When the metal cap of a shielded jack is pushed on, two of these must connect it to the housing, one on each side, with at least 1 N. Use the cap's centre plane for y and the top of the housing's tab for z, positive toward the cable: the tab's inner face is at y 7.2, bevelled back to y 7.4 at its top edge, and above it the cap's inner wall starts at y 7.37 and leans inward 1.5 degrees. From z 4.5 to 8.9 the wall carries two guides 4.6 apart, with lips 3.2 apart whose outer faces are at y 6.65, and a plastic liner closes the space with a ledge at z 8.6. Each piece slides in from the open side and must stay clear of the tab's top edge as the cap comes down; 2,000,000 a year.

The guides already hold a strip on three sides, so this is a plain bent strip with no fixing of its own: phosphor bronze, 0.2 mm thick, from a progressive die, nickel plated.

It is 4.4 mm wide up to z 6.1, too wide to escape between the lips, and a short flange at the top rests on the liner's ledge. From there it runs down the wall, back to a knee on the lips at z 5.1, and out past the wall's lower edge to a crown 0.8 mm below the tab's top. The tip curls inward, so the tab rides onto it without catching.

The strip is drawn as it sits in the cap; its knee is made 4 degrees sharper, which preloads it on the wall. With the tab in place it is bent about 0.6 mm. At 4.7 N/mm over 5.9 mm that is up to 2.8 N and 560 MPa, less whatever the guides give.

CAD program (CadQuery, mm):

```python
"""Earth spring, in the cap's frame: x is the brief's y, and the top of the housing's tab is at z 4.9."""

from math import radians, tan
import cadquery as cq

DRAFT = 0.6
FIT = 0.1
CUP_Y = 7.5
ROOF_Z = 14.4
CUP_DRAFT = 1.5
LEG_Z = 4.9
GUIDE_X0 = 1.6
GUIDE_X1 = 2.3
GUIDE_Y = 6.65
GUIDE_Z1 = 13.8
GUIDE_T = 0.7
EARTH_T, EARTH_R, EARTH_KNEE, EARTH_TOUCH, EARTH_TIP = 0.2, 0.4, 10, 4.1, (7.1, 3.6)
EARTH_EDGE = [(GUIDE_X1 - FIT, 0), (GUIDE_X1 - FIT, 11), (GUIDE_X0 - FIT, 12.5), (GUIDE_X0 - FIT, ROOF_Z)]
LINER_Z1 = 13.5


def both_sides(half):
    """An outline from its half, mirrored in the first coordinate."""
    return half + [(-p[0], *p[1:]) for p in reversed(half)]


def slope(run, angle):
    return run * tan(radians(angle))


def earth_corners():
    """From the flange that rests on the liner to the wall, back to the guides' lips, past the wall's lower edge, and round the crown."""
    def on_wall(z):
        return CUP_Y - slope(z, CUP_DRAFT) - EARTH_T / 2

    top, knee = LINER_Z1 + EARTH_T / 2, GUIDE_Y - slope(GUIDE_Z1 - EARTH_KNEE, DRAFT) + EARTH_T / 2
    crown = knee + (on_wall(LEG_Z) - knee) * (EARTH_KNEE - EARTH_TOUCH) / (EARTH_KNEE - LEG_Z)
    return [(GUIDE_Y - GUIDE_T, top), (on_wall(top) + 0.07, top), (knee, EARTH_KNEE), (crown, EARTH_TOUCH), EARTH_TIP]


corners = earth_corners()
edge = EARTH_EDGE
thickness = EARTH_T
radius = EARTH_R

middle = [cq.Vector(x, 0, z) for x, z in corners]
path = cq.Wire.makePolygon(middle).fillet(radius + thickness / 2)

outline = (
    cq.Workplane("YZ", origin=(min(corners)[0] - 1, 0, 0))
    .polyline(both_sides(edge))
    .close()
    .extrude(max(corners)[0] - min(corners)[0] + 2)
)

bent = (
    cq.Workplane(cq.Plane(origin=middle[0], xDir=(0, 1, 0), normal=(1, 0, 0)))
    .rect(2 * max(edge)[0] + 1, thickness)
    .sweep(path)
    .intersect(outline)
)

result = bent
```
